Each side of an eight-wheel rover has a closed chain case. This is its inner wall, which carries the drive motor and four axles. Datum: motor axis, x rearward, z up, in mm.

- Flange bearings for 12 mm axles: x ±132, ±396, z 0; M5 bolts 48 apart along x. Worst load 970 N across the axle, 310 N along it.
- Motor: 32 pilot, four M5 screws at 45° on a 48 circle, 60 N m peak.
- M5 screws from the outer wall end here: x ±90, ±330, z 45; x ±450, z 40; x ±470, z 10; x −460, z −20; x 0, ±285, z −42.5.
- M5 screws pass through into floor members: x −210, 75, 460, z −20.
- M5 chain-roller bolts slide upright, each with a cover 14 wide and 48 high that goes with it and closes its slot: x ±52, z −28 to −8; x ±264, z −14 to 6.
- Behind it, between corner posts at x ±440 to ±480, a beam fills z 35 to 55 and a removable cover z −50 to −35.
- Keep dust out and weight down. Two a year.

Nearly everything here is a hole in one plane, so the wall is a flat 6061-T6 plate, laser cut without any tool. The M5 holes that end here are then drilled and tapped.

The 5 mm thickness gives those threads one diameter of engagement, so no loose nuts are needed inside a closed case. At 60 N m each motor screw carries 60 / (4 × 0.024) = 625 N.

The axles pass through 14 mm holes, clear of the 12 mm shafts. The rollers get upright slots with 20 mm of travel.

To save weight, three pockets of 92 × 60 mm are milled 3 mm deep between bearings and rollers. They take off about 130 g. The stretch from the motor to the floor members beside it stays whole.

Between screws the top edge is cut back 16 mm and the bottom edge 11 mm. Each still laps the bar behind it by 4 mm, which keeps the case closed. The lower recesses also let fingers take hold of the cover. The laser leaves their edges sharp enough to cut a finger, so once the plate is milled and tapped, its whole outline is broken by 0.3 mm on both faces with a hand deburring tool. That leaves 3.7 mm of each lap.

The part in FreeCAD (millimetres):

```python
"""Inner axle plate. x is the brief's; y points up and counts from 100 mm below the motor axis; z runs through the thickness."""

import math
import FreeCAD as App
import Part
from FreeCAD import Vector


def polar(length, angle, start=(0, 0)):
    return (start[0] + length * math.cos(math.radians(angle)), start[1] + length * math.sin(math.radians(angle)))


def bearing_to(a, b):
    return math.degrees(math.atan2(b[1] - a[1], b[0] - a[0]))


def pitch_radius(pitch, teeth):
    return pitch / 2 / math.sin(math.pi / teeth)


CELL = 20
CLEAR = {3: 3.4, 4: 4.5, 5: 5.5, 8: 9}  # ISO 273 medium
LONG_KEY_L = 28
LIGHT = {"pitch": 9.525, "roller": 6.35, "pin": 3.28, "inside": 5.72, "outside": 10.7, "plate": 8.26, "tooth": 5.3}  # ISO 606 06B-1
TEETH = 18
SPROCKET_R = pitch_radius(LIGHT["pitch"], TEETH)
SHAFT_D = 12
UNIT_BOLTS = 48
ROLLER_D = 16


def chain_runs(chain, wheels):
    """A chain runs anticlockwise round wheels (place, teeth); one without teeth is a track roller on its back.
    For each wheel: its place, the pins' radius, the degrees of a pitch, the angle at which the chain arrives, the degrees that it wraps, and the straight that follows."""
    places = [place for place, _ in wheels]
    radii = [pitch_radius(chain["pitch"], teeth) if teeth else -(ROLLER_D + chain["plate"]) / 2 for _, teeth in wheels]
    steps = [360 / teeth if teeth else math.degrees(chain["pitch"] / r) for (_, teeth), r in zip(wheels, radii)]
    spans = [(math.dist(a, b), bearing_to(a, b), r - next_r) for a, b, r, next_r in zip(places, places[1:] + places[:1], radii, radii[1:] + radii[:1])]
    leaves = [way - math.degrees(math.acos(drop / span)) for span, way, drop in spans]
    return [(places[k], radii[k], steps[k], leaves[k - 1], (leaves[k] - leaves[k - 1]) % math.copysign(360, radii[k]), math.sqrt(span ** 2 - drop ** 2)) for k, (span, _, drop) in enumerate(spans)]


def taut(chain, links, wheels_at, slack, tight):
    """The wheels at that setting, between slack and tight, at which so many links just reach round them."""
    while tight - slack > 1e-6:
        setting = (slack + tight) / 2
        needed = sum(wrap / step + straight / chain["pitch"] for _, _, step, _, wrap, straight in chain_runs(chain, wheels_at(setting)))
        slack, tight = (setting, tight) if needed < links else (slack, setting)
    return wheels_at(tight)


POST_X = 460
KEEL_Z = 50
FLOOR_XS, FLOOR_Z = (-210, 75, POST_X), 80  # floor members
PLATE_T, PLATE_TOP, PLATE_LAP = 5, 155, 4  # chain case
BEAM_Z, BEAM_XS = PLATE_TOP - 10, (-330, -90, 90, 330)
COVER_H = 15
COVER_XS = (-285, 0, 285)
POST_BOLTS = ((-10, 140), (10, 110), (0, FLOOR_Z))  # outward from the post's middle, height
AXLE_Z, AXLE_PITCH, AXLE_LINKS, MOTOR_LINKS = 100, 264, 74, 46
AXLE_XS = tuple((k - 1.5) * AXLE_PITCH for k in range(4))
DRIVE = {"gear_d": 62, "gear_l": 72, "can_d": 63, "can_l": 90, "cap_l": 16, "circle": 48, "pilot": 32, "shaft_l": 67, "key_at": 25, "key_l": LONG_KEY_L}
MOTOR_ROLLER_X = 52
ROLLER_TRAVEL = 20


def wheel_loop(links, span, roller):
    """About the sprocket that drives it."""
    return taut(LIGHT, links, lambda z: [((0, 0), TEETH), ((roller, z), 0), ((span, 0), TEETH)], -SPROCKET_R - ROLLER_D / 2, 0)


MOTOR_LOOP, AXLE_LOOP = wheel_loop(MOTOR_LINKS, AXLE_PITCH / 2, MOTOR_ROLLER_X), wheel_loop(AXLE_LINKS, AXLE_PITCH, AXLE_PITCH / 2)
WHEEL_CHAINS = (("Axle chain", AXLE_LOOP, AXLE_XS[1], -1, 1), ("Motor chain", MOTOR_LOOP, 0, -1, -1), ("Motor chain", MOTOR_LOOP, 0, 1, 1), ("Axle chain", AXLE_LOOP, AXLE_XS[2], 1, -1))  # from x, toward, row
ROLLER_SPOTS = [(x + toward * loop[1][0][0], AXLE_Z + loop[1][0][1]) for _, loop, x, toward, _ in WHEEL_CHAINS]
POCKET_H, POCKET_DEPTH, POCKET_R, POCKET_LAND = 60, 3, 8, 8  # the axle plates are lightened between rollers and bearings
POCKETS = [sorted((x + way * POCKET_LAND, axle - way * (UNIT_BOLTS / 2 + POCKET_LAND)))
           for x, _ in ROLLER_SPOTS for axle in AXLE_XS for way in (-1, 1) if 0 < way * (axle - x) <= AXLE_PITCH / 2]  # from x, to x
INNER_POCKETS = [(start, end) for start, end in POCKETS if end < FLOOR_XS[0] or start > FLOOR_XS[1]]  # the inner plate stays whole from the motor to the floor members beside it


def rounded_block(x, y, length, height, radius, bottom=0, thickness=PLATE_T):
    """A block about (x, y) with its upright edges rounded."""
    block = Part.makeBox(length, height, thickness, Vector(x - length / 2, y - height / 2, bottom))
    return block.makeFillet(radius, [e for e in block.Edges if e.BoundBox.ZLength > thickness / 2])


def upright_slot(x, y, travel, d):
    """A slot through the plate, about (x, y)."""
    r, low, high = d / 2, y - travel / 2, y + travel / 2
    outline = Part.Wire([
        Part.LineSegment(Vector(x + r, low, 0), Vector(x + r, high, 0)).toShape(),
        Part.Arc(Vector(x + r, high, 0), Vector(x, high + r, 0), Vector(x - r, high, 0)).toShape(),
        Part.LineSegment(Vector(x - r, high, 0), Vector(x - r, low, 0)).toShape(),
        Part.Arc(Vector(x - r, low, 0), Vector(x, low - r, 0), Vector(x + r, low, 0)).toShape(),
    ])
    return Part.Face(outline).extrude(Vector(0, 0, PLATE_T))


def punch(plate, spots, d):
    """Round holes in the plate at hand."""
    return plate.cut([Part.makeCylinder(d / 2, PLATE_T, Vector(x, y, 0)) for x, y in spots])


COVER_BOLTS = [(x, KEEL_Z + COVER_H / 2) for x in COVER_XS]
CASE_BOLTS = [(x, BEAM_Z) for x in BEAM_XS]
CASE_BOLTS += [(e * (POST_X + out), z) for e in (-1, 1) for out, z in POST_BOLTS if (e * POST_X, z) != (POST_X, FLOOR_Z)]
DRIVE_BOLTS = [polar(DRIVE["circle"] / 2, 45 + 90 * k, (0, AXLE_Z)) for k in range(4)]


def scallop(plate, screw_xs, z, behind):
    """Cuts an edge of the plate at hand back between its screws, until it only just laps the bar behind it."""
    stops = (-POST_X, *screw_xs, POST_X)
    return plate.cut([rounded_block((start + end) / 2, z, end - start - 2 * CELL, 2 * (behind - PLATE_LAP), 6)
                      for start, end in zip(stops, stops[1:])])


def axle_plate_blank(bearing_xs):
    blank = rounded_block(0, (KEEL_Z + PLATE_TOP) / 2, 2 * (POST_X + CELL), PLATE_TOP - KEEL_Z, 3)
    blank = scallop(blank, COVER_XS, KEEL_Z, COVER_H)  # here the fingers take hold of the chain cover
    blank = punch(blank, [(x, AXLE_Z) for x in bearing_xs], SHAFT_D + 2)
    blank = punch(blank, [(x + e * UNIT_BOLTS / 2, AXLE_Z) for x in bearing_xs for e in (-1, 1)], 5)
    return blank.cut([upright_slot(x, round(z) - 1 + ROLLER_TRAVEL / 2, ROLLER_TRAVEL, CLEAR[5]) for x, z in ROLLER_SPOTS])


pocketed = True

plate = axle_plate_blank(AXLE_XS)  # the outline is drawn square; a deburring tool breaks it by 0.3 on both faces
plate = punch(plate, [(0, AXLE_Z)], DRIVE["pilot"] + 0.2)
plate = punch(plate, DRIVE_BOLTS + [(x, FLOOR_Z) for x in FLOOR_XS], CLEAR[5])
plate = punch(plate, CASE_BOLTS + COVER_BOLTS, 5)
plate = scallop(plate, BEAM_XS, PLATE_TOP, CELL)
if pocketed:
    plate = plate.cut([rounded_block((start + end) / 2, AXLE_Z, end - start, POCKET_H, POCKET_R, PLATE_T - POCKET_DEPTH, POCKET_DEPTH)
                       for start, end in INNER_POCKETS])

result = plate
Part.show(result)
```
